Each leg of a drone's landing frame needs a bracket under the belly that steadies and locks it. Use the leg's axis at the belly's flat pad as datum: z up, y outboard.

- Leg: 12 mm stainless tube. Above the pad it enters a 7 mm deep socket in the fuselage; below z -9.2 it starts to bend away at an 18 mm radius. A 2 mm hole at z -6.5 faces outboard.
- Lock: an M3 x 6 cone-point screw seats in that hole and must hold the leg home in its socket.
- Belly: a 17.6 mm round pad at the leg, and an 8 mm one at y -12.5 with a pilot hole for a 2.9 mm tapping screw.

A hard landing gives 22 N upward at the ground, 61 mm to the side of the leg's axis. Between socket and bracket that becomes about 110 N pushing outboard at z -9.

Wet grass and mud are normal. Plan for 8,000 a year.

At 8,000 a year a mould is clearly right, and PA6-GF30 is stiff enough to hold a thread and a side load.

The body is 12 high and slightly wider than the pad at its top. Its bore starts at 12.08 to steady the tube, and opens out over the lowest 3 mm, because the leg begins to bend there.

The 110 N tries to tip the bracket over the pad's outboard edge. A lug, 3 thick, runs inboard to the screw at y -12.5, 21.3 from that edge, so the screw holds 110 x 9 / 21.3 = 46 N. It also takes the 110 N sideways, which is to be tested.

The lock screw needs more thread than a plain wall gives. A boss on the outboard face brings the tapped hole to 6 mm, two diameters. The cone takes 1.1 of the screw's own 6 mm, so 4.9 mm of thread engages, 1.6 diameters. The screw lies under a ledge, between two low ribs. The M3 hole is drilled and tapped after moulding, which saves a side core.

CAD program (build123d, mm):

```python
"""Leg bracket. Outboard is +y. The lock screw sits under a ledge, between two ribs."""

import math
from build123d import *

CUT = Mode.SUBTRACT
BOTH = (1, -1)
DRAFT = 1  # on moulded walls; bosses and bores take half
LEG_D = 12
BRACKET_W, BRACKET_H, LOCK_Y, LOCK_Z, BRACKET_SCREW_Y, BRACKET_LUG_T = 18, 12, 12.2, -6.5, -12.5, 3


def outline(points, plane=Plane.XZ):
    """A closed sketch through points (u, v), or (u, v, corner radius)."""
    face = Face(Wire.make_polygon([p[:2] for p in points]))
    for u, v, radius in (p for p in points if len(p) == 3):
        face = face.fillet_2d(radius, [face.vertices().sort_by_distance((u, v, 0))[0]])
    return plane * face


def rounded(x0, x1, y0, y1, r, plane=Plane.XY):
    return outline([(x, y, r) if r else (x, y) for x, y in ((x0, y0), (x1, y0), (x1, y1), (x0, y1))], plane)


def level(z):
    return Plane.XY.offset(z)


def post(at, d, z0, z1, draft=DRAFT / 2, plane=Plane.XY):
    """A boss or bore that is d across at z0, and widens toward z1."""
    base, length = Plane((*at, z0), z_dir=(0, 0, z1 - z0)), abs(z1 - z0)
    grown = d / 2 + length * math.tan(math.radians(draft))
    return plane * (Solid.make_cone(d / 2, grown, length, base) if draft else Solid.make_cylinder(d / 2, length, base))


def rod(at, d, z0, z1, plane=Plane.XY):
    return post(at, d, z0, z1, 0, plane)


def slab(x0, x1, y0, y1, z0, z1, r=0, draft=0):
    """A pad, rib or pocket that has these sides at z0, and widens toward z1."""
    g = abs(z1 - z0) * math.tan(math.radians(draft))
    (x0, x1), (y0, y1) = sorted((x0, x1)), sorted((y0, y1))
    root = rounded(x0 - g, x1 + g, y0 - g, y1 + g, r and r + g, level(z1))
    if not draft:
        return Solid.extrude(root, (0, 0, z0 - z1))
    return Solid.extrude_taper(root if z0 > z1 else -root, (0, 0, z0 - z1), draft)


LEDGE_Z = -2.2
drilled = True

half, face = BRACKET_W / 2 - 0.2, 10
with BuildPart() as bracket:
    add(slab(-half, half, -half, face, -BRACKET_H, 0, 4.5, DRAFT))
    add(slab(-4, 4, BRACKET_SCREW_Y - 4, 0, -BRACKET_LUG_T, 0, 3.9, DRAFT))
    extrude(outline([(9, LEDGE_Z + 0.8), (LOCK_Y - 0.4, LEDGE_Z + 0.8), (LOCK_Y + 1.1, LEDGE_Z - 0.8), (LOCK_Y + 1.1, LEDGE_Z - 1.6), (9, LEDGE_Z - 1.6)], Plane.YZ), 3.8, both=True)
    add(slab(-3.3, 3.3, 9, LOCK_Y, LOCK_Z - 3.2, LEDGE_Z - 1, 0, DRAFT / 2))  # two diameters of tapped hole
    add([slab(s * 2.1, s * 3.1, 9, LOCK_Y + 0.7, LOCK_Z - 1.5, LEDGE_Z - 1, 0, DRAFT / 2) for s in BOTH])
    revolve(outline([(0, 1), (LEG_D / 2 + 0.04, 1), (LEG_D / 2 + 0.13, 3 - BRACKET_H), (LEG_D / 2 + 0.7, -BRACKET_H), (0, -BRACKET_H)]), Axis.Z, mode=CUT)
    add(rod((0, BRACKET_SCREW_Y), 3.1, 1, -4), mode=CUT)
    if drilled:
        add(rod((0, LOCK_Z), 3, 0, -LOCK_Y - 1, Plane.XZ), mode=CUT)

result = bracket.part
```
